Links the end of a hoist's rope to the handle that hangs from it. Heights are from the axis of the cross bolt.
- Above: the rope ends in a stainless M10 stud with 28 mm of thread and a thin lock nut, 16 mm across flats.
- Around: the handle's neck, with a Ø20 bore that runs from −33 to its open top at +22.
- Across: an M8 bolt through neck and socket carries everything.
- Pull up to 1,400 N, about a million times. The stud mustn't work loose, and a spanner has to reach its nut.
- Indoors, with oil mist and sweaty hands.
- 120 a year.

This is a plug with a thread in one end and a cross hole in the other, turned from stainless 303 bar. Stainless, because the stud is too, and it cuts freely.

At Ø19.9 it fills the neck's bore. The M8 bolt is then in plain double shear, with no gap to bend across: 1,400 N over two sections of 37 mm², taken at the thread, is about 19 MPa. Beside the 8.2 mm cross hole some 150 mm² remain, at 9 MPa. Both are low enough for a million lifts.

It runs from −12 to +34. The top stands 12 mm above the neck, because a lock nut down in a 20 mm bore would be out of a spanner's reach. The M10 hole is 25 mm deep and stops 5 mm above the cross hole, so a stud screwed in too far can't foul the bolt.

The part in FreeCAD (millimetres):

```python
"""Rope socket. The rope's stud is screwed into it and locked; it fills the neck's bore, so that the cross bolt is in plain shear.
The cross bolt's axis, from which the brief counts its heights, lies at Z = 78 here."""

import FreeCAD as App
import Part
from FreeCAD import Vector

CLOSE = {6: 6.2, 8: 8.2, 10: 10.5, 12: 12.5}
NECK_BOLT_Z = 78
SOCKET_D, SOCKET_FOOT, SOCKET_TOP, SOCKET_FLOOR = 20, 66, 112, 87
STUD_D = 10

socket = Part.makeCylinder(SOCKET_D / 2 - 0.05, SOCKET_TOP - SOCKET_FOOT, Vector(0, 0, SOCKET_FOOT))
socket = socket.makeChamfer(0.8, [e for e in socket.Edges if isinstance(e.Curve, Part.Circle)])
bore = Part.makeCylinder(STUD_D / 2, SOCKET_TOP - SOCKET_FLOOR + 1, Vector(0, 0, SOCKET_FLOOR))
cross_hole = Part.makeCylinder(CLOSE[8] / 2, 2 * SOCKET_D, Vector(0, -SOCKET_D, NECK_BOLT_Z), Vector(0, 1, 0))
socket = socket.cut(bore).cut(cross_hole)

result = socket
Part.show(result)
```
